- Connects the edge of one fuel cell plate to a monitor board, to measure voltage; almost no current flows.
- Datum: the plate's edge, level with the film tabs' middle. x points out to the board, y along the stack, z up.
- Plate edge: 0.2 mm thick, stainless steel.
- Film tabs on both sides (the first plate has only the one at y 0.65, the last only the one at y −0.65), with faces at y ±0.65, stand out 1.5 mm from z −4 to 4. They keep the contact on its own plate.
- Two insulating rods, 4.9 mm across, run along the stack at x 7, z 7 and at x 5.9, z 15.9.
- Board: inner face at x 12, 1.6 mm thick, with a 0.7 mm hole at y −0.8, z 30.7.
- Contact force: about 0.5 N, kept up although plate edges do not line up exactly.
- As the stack settles, the rearmost plates move up to 4 mm towards −y.
- Next contact: 5.6 mm away.
- Damp air, up to 80 °C, road vibration.
- 25,800 a year.

A torsion spring fits here: one rod holds its coil and the other winds it up.

- **Wire:** 0.5 mm phosphor bronze, which is springy and conducts well, bent to shape. Gold over nickel keeps the contact clean at almost no current.
- **Foot:** 3 mm long and skewed by 0.6 mm, so it must cross the 0.2 mm edge somewhere. With the wire it is 1.1 mm wide and has 0.1 mm of play to each tab. The tabs take it along as the stack settles; how far the wire follows is to be tested. Behind the last plate lies an end pad without a tab: there only friction would draw the foot along, and it would lose the edge once it lagged by 0.4 mm. So the end pad's designer is asked for a film tab behind that plate too, 1.5 mm out from z −4 to 4, with its face at y 0.6. The foot reaches to y 0.55, which leaves 0.05 mm of play to it.
- **Coil:** two turns of 6 mm mean diameter, shown as a plain ring, loose on the first rod. At 0.5 N the moment is 0.5 × 7.7 = 3.9 N mm and the stress 32 × 3.9 / (π × 0.5³) = 318 MPa. With a third of each arm, 43 mm of wire works, and the foot is then sprung by 3.9 × 43 / (110,000 × π × 0.5⁴ / 64) × 7.7 = 3.8 mm, so small differences between plates hardly change the force. The program shows the spring as fitted; it must be made with its leg turned 28° further towards the plate.
- **Tail:** it passes the second rod, lies 10 mm along the board and turns out through the hole, 1 mm proud for soldering.

CAD program (CadQuery, mm):

```python
"""Pick-up spring. Its coil sits on one rod and is wound up by the other, so that its foot presses on the edge of a plate with 0.5 N.
The foot lies between two film tabs, which take it along as the stack settles. Its tail seats under the board.
Drawn as fitted, wound up, and in engine position: the plate's edge, level with the film tabs' middle, is at x 200, y 0, z 340."""

import math
import cadquery as cq

Y, Z = cq.Vector(0, 1, 0), cq.Vector(0, 0, 1)
STACK_Z = 350
CELL_W = 400
STACK_RAIL_T = 12
PICK_UP_X = CELL_W / 2 + STACK_RAIL_T
PICK_UP_WIRE, PICK_UP_BEND, PICK_UP_LEAN, COIL_R, COIL_TURNS, COIL_PITCH = 0.5, 0.75, 30, 3, 2, 0.55
PICK_UP_FOOT = 3
PICK_UP_SKEW = 0.3
PICK_UP_SEAT = 10
PICK_UP_ROD = 4.9
PIVOT_ROD = cq.Vector(CELL_W / 2 + 7, 0, STACK_Z - 3)
BOARD_T = 1.6


def centre_line(points, bend):
    """Straights through the points, joined by arcs."""
    edges, start = [], points[0]
    for before, corner, after in zip(points, points[1:], points[2:]):
        a, b = (before - corner).normalized(), (after - corner).normalized()
        half = a.getAngle(b) / 2
        reach, crown = bend / math.tan(half), (a + b).normalized() * (bend / math.sin(half) - bend)
        edges += [
            cq.Edge.makeLine(start, corner + a * reach),
            cq.Edge.makeThreePointArc(corner + a * reach, corner + crown, corner + b * reach),
        ]
        start = corner + b * reach
    return cq.Wire.assembleEdges(edges + [cq.Edge.makeLine(start, points[-1])])


def pipe(points, bend, d):
    section = cq.Plane(origin=points[0], normal=points[1] - points[0])
    return cq.Workplane(section).circle(d / 2).sweep(centre_line(points, bend))


lean = math.radians(PICK_UP_LEAN)
LEG_WAY = cq.Vector(math.sin(lean), 0, math.cos(lean))
LEG_SIDE = cq.Vector(-math.cos(lean), 0, math.sin(lean))
COIL_AT = PIVOT_ROD + cq.Vector(COIL_R - (PICK_UP_WIRE + PICK_UP_ROD) / 2, PICK_UP_SKEW, 0)
LEG_ROOT, TAIL_ROOT = (COIL_AT + LEG_SIDE * COIL_R - Y * (turns * COIL_PITCH) for turns in (0, COIL_TURNS))
PICK_UP_LEG = (LEG_ROOT.x - (CELL_W + PICK_UP_WIRE) / 2) / LEG_WAY.x
PICK_UP_TAIL = (PICK_UP_X - PICK_UP_WIRE / 2 - TAIL_ROOT.x) / LEG_WAY.x
LEG_TIP, TAIL_KNEE = LEG_ROOT - LEG_WAY * PICK_UP_LEG, TAIL_ROOT + LEG_WAY * PICK_UP_TAIL
FOOT_END, TAIL_HEEL = cq.Vector(LEG_TIP.x, -PICK_UP_SKEW, LEG_TIP.z - PICK_UP_FOOT), TAIL_KNEE + Z * PICK_UP_SEAT
TAIL_END = cq.Vector(PICK_UP_X + BOARD_T + 1, TAIL_HEEL.y, TAIL_HEEL.z)

r = PICK_UP_WIRE / 2 + 0.02
coil = (
    cq.Workplane("XZ", origin=COIL_AT.toTuple())
    .workplane(offset=-r)
    .circle(COIL_R + r)
    .circle(COIL_R - r)
    .extrude(COIL_TURNS * COIL_PITCH + 2 * r)
)
leg = pipe([FOOT_END, LEG_TIP, LEG_ROOT], PICK_UP_BEND, PICK_UP_WIRE)
tail = pipe([TAIL_ROOT, TAIL_KNEE, TAIL_HEEL, TAIL_END], PICK_UP_BEND, PICK_UP_WIRE)

result = coil.union(leg).union(tail)
```
